Two thermoelectric modules cool the vial racks of an autosampler. Their waste heat, 86 W, goes into this part, which also carries the cold assembly.

Datum: centre of the top face; x across, y along.
- Modules: 40 x 40 mm, at y ±64.25.
- Clamp screws, M3, pass up at x 0, y ±40.25 and ±88.25. Their spring washers, 7 mm across, need a flat seat below.
- Tray above: M3 threads at (±33, ±70).
- Housing floor: 44.5 mm below the top face. Feet are screwed through it with M3 at (±36, ±88).
- Leads pass through a 6 mm hole at the centre.
- Two M3 sensors in the end at y -100, at x ±20, 4 mm below the top.
- Room: 85 x 206 mm. A 50 mm fan blows along y.
- Target: no more than 0.3 K/W. Tooling money is very short.
- 150 a year.

At 0.3 K/W, 86 W lifts the sink 26 K above its air. Air moves along y, so every fin can run that way and one constant section serves. It is sawn to 200 mm from finned 6063-T6 section, milled flat on top, then drilled, tapped and anodised. The section's die is the only tool. The milling is for the modules, which want a seat flat to about 0.03 mm: as extruded, the face can be out by 0.1 mm or more over their 40 mm. So the section is ordered with 0.5 mm more on its base than the 8 mm drawn.

The base is 8 mm thick and 82 mm wide, to spread heat from two 40 mm modules. Twelve fins, 35 mm deep, taper from 1.8 to 1.2 mm and give 12 x 2 x 35 x 200 = 0.17 m². That needs about 20 W/m²K from the fan's air, which is to be tested.

Two 6 mm legs at x ±36 reach the housing floor, so the sink stands on its own section and the foot screws go straight into it. The fins end 1.5 mm above that floor.

The fins leave a wider gap in the middle, 8.2 mm. Its root corners are only 0.5 mm, which keeps 7.2 mm flat for the 7 mm washers.

The part in CadQuery (millimetres):

```python
"""Heat sink, fins down. Its top face, where the brief's datum lies, is at z = 52."""

import cadquery as cq

UP = (0, 0, 1)
DOWN = (0, 0, -1)
LEFT = (0, -1, 0)
SIDES = (-1, 1)


def pair(half, middle=0):
    return middle - half, middle + half


PITCH = {2.5: 0.45, 3: 0.5, 4: 0.7, 5: 0.8, 6: 1}
CLEARANCE = {2.5: 2.9, 3: 3.4, 4: 4.5, 5: 5.5, 6: 6.6}
RACK_Y = 64.25
COOLER_T = 1.5
COOLER_Z = (6, 60.7)
SINK_HALF, SINK_TOP, SINK_BASE, LEG_X, LEG_T = (41, 100), 52, 8, 36, 6
FIN_ROOT, FIN_TIP, FIN_END, FIN_X = 1.8, 1.2, 9, [5 + 4.8 * k for k in range(6)]
FIN_ROOT_R, MIDDLE_ROOT_R = 1, 0.5  # the floor of the middle gap is flat under the clamp washers
CLAMP_BOLTS = [(0, side * RACK_Y + y) for side in SIDES for y in pair(24)]
TRAY_BOLTS = [(x, y) for x in pair(33) for y in pair(70)]
COOLER_FEET = [(x, y) for x in pair(LEG_X) for y in pair(88)]
SINK_SENSOR = (20, 48)
SINK_CUT_OUT = (-20, 48)
LEAD_BUSH = 6


def holes(body, face, points, d, depth):
    """Holes into a face, given as a workplane that looks out of the body."""
    return body.cut(face.pushPoints(points).circle(d / 2).extrude(-depth))


def tapped(body, face, points, size, depth, pitch=None, run_out=3):
    """Blind threads, with the tap drill some pitches deeper."""
    pitch = pitch or PITCH[size]
    body = holes(body, face, points, size, depth)
    return holes(body, face, points, size - pitch, depth + run_out * pitch)


(wide, long), under = SINK_HALF, SINK_TOP - SINK_BASE
leg_end = COOLER_Z[0] + COOLER_T


def rib(x, root, tip, end):
    """The outline of a fin or leg that hangs from the base at x."""
    return [(x - root / 2, under), (x - tip / 2, end), (x + tip / 2, end), (x + root / 2, under)]


profile = [(-wide, SINK_TOP), (-wide, under)]
profile += rib(-LEG_X, LEG_T, LEG_T, leg_end)
for x in sorted(side * x for side in SIDES for x in FIN_X):
    profile += rib(x, FIN_ROOT, FIN_TIP, FIN_END)
profile += rib(LEG_X, LEG_T, LEG_T, leg_end)
profile += [(wide, under), (wide, SINK_TOP)]

sink = cq.Workplane("XZ").polyline(profile).close().extrude(long, both=True)
sink = (
    sink.edges("|Y")
    .filter(lambda e: abs(e.Center().z - under) < 0.01 and FIN_X[0] < abs(e.Center().x) < wide - 1)
    .fillet(FIN_ROOT_R)
)
sink = (
    sink.edges("|Y")
    .filter(lambda e: abs(e.Center().z - under) < 0.01 and abs(e.Center().x) < FIN_X[0])
    .fillet(MIDDLE_ROOT_R)
)
sink = sink.edges("|Y").filter(lambda e: abs(e.Center().z - FIN_END) < 0.01).fillet(0.5)

top = cq.Workplane(cq.Plane((0, 0, SINK_TOP), (1, 0, 0), UP))
underside = cq.Workplane(cq.Plane((0, 0, under), (1, 0, 0), DOWN))
feet = cq.Workplane(cq.Plane((0, 0, leg_end), (1, 0, 0), DOWN))
end_face = cq.Workplane(cq.Plane((0, -long, 0), (1, 0, 0), LEFT))

sink = holes(sink, underside, CLAMP_BOLTS, CLEARANCE[3], SINK_BASE)
sink = holes(sink, top, [(0, 0)], LEAD_BUSH, SINK_BASE)
sink = tapped(sink, top, TRAY_BOLTS, 3, 5.3)
sink = tapped(sink, feet, COOLER_FEET, 3, 8)
sink = tapped(sink, end_face, [SINK_SENSOR, SINK_CUT_OUT], 3, 6)

result = sink
```
